Please design the tyre for the four load-carrying wheels of a sewer crawler, 480 a year. Measure from the rim's inner flange face, outward. The rim is knurled, 78 mm in diameter and 29 mm long, between the flange at 0 and a removable disc at 29, both 86 mm in diameter. The axle must sit 67.5 mm above a flat floor.

The crawler also drives in 300 mm round pipe, where the flange face is 101 mm from the pipe's middle plane. There the tyre has to meet the wall before the disc does; the disc's outer face is at 33, chamfered to 80 mm. The crawler should sit as low in the pipe as it can.

Each tyre carries 60 N, or 245 N on a bad landing. A jammed wheel can see 16 N m. Expect wet, slimy, gritty walls and some fat. The depot changes tyres by hand.

The pipe wall shapes this tyre more than the floor does. It is 135 mm in diameter, but only 5.5 mm of the tread, near its inner edge, is at full height. From there the shoulder falls in an arc of about 22 mm radius to 96 mm at the outer face. In a 300 mm pipe it touches on that arc and leaves about 2 mm at the disc. A square shoulder would stand 16 mm higher, on its corner.

Twenty-four ribs, 4.5 mm deep on the tread and 2.5 mm at the outer face, run across and down the shoulder, so they bite in both places. The gaps of about 7 mm let slime out. At 16 N m the tread force is 237 N; one rib, 9.9 mm wide at its root, that takes it on half its 29 mm length sees 1.7 MPa in shear.

The bore is 75 mm, stretched 4% on to the knurl; creep at 16 N m is to be tested. Natural rubber grips and resists tearing, but fat swells it. No rib undercuts the axis, so a two-part mould opens straight.

CAD program (CadQuery, mm):

```python
"""Tyre. z runs outward along the axle; the flange face, the brief's 0, lies at z = 21, and the disc at z = 50."""

import cadquery as cq

TYRE_D = 135
RIM_D = 78
HUB_FLANGE = (17, 21)
HUB_END = 50
RIBS, RIB_DEEP, RIB_W, CROWN_END, SHOULDER_D = 24, 4.5, 11, 28, 96
TYRE_EDGE = 1.5
TYRE_GRIP = 3  # the tyre is stretched so much on to its knurled rim

d = TYRE_D
back = HUB_FLANGE[1]
front = HUB_END
flat = CROWN_END
shoulder = SHOULDER_D
ribs = RIBS
deep = RIB_DEEP
wide = RIB_W


def body(r, end):
    return (
        cq.Workplane("XZ")
        .moveTo(end, front)
        .lineTo((RIM_D - TYRE_GRIP) / 2, front)
        .lineTo((RIM_D - TYRE_GRIP) / 2, back)
        .lineTo(r - TYRE_EDGE, back)
        .lineTo(r, back + TYRE_EDGE)
        .lineTo(r, flat)
        .tangentArcPoint((end, front), relative=False)
        .close()
        .revolve(360, (0, 0, 0), (0, 1, 0))
    )


star = (
    cq.Sketch()
    .parray(0, 0, 360, ribs)
    .polygon([
        (shoulder / 2 - 6, -wide / 4),
        (d / 2 + 1, -wide / 2),
        (d / 2 + 1, wide / 2),
        (shoulder / 2 - 6, wide / 4),
        (shoulder / 2 - 6, -wide / 4),
    ])
)
rubber = (
    body(d / 2, shoulder / 2)
    .intersect(cq.Workplane("XY", origin=(0, 0, back)).placeSketch(star).extrude(front - back))
    .union(body(d / 2 - deep, shoulder / 2 - 2.5))
)

result = rubber
```
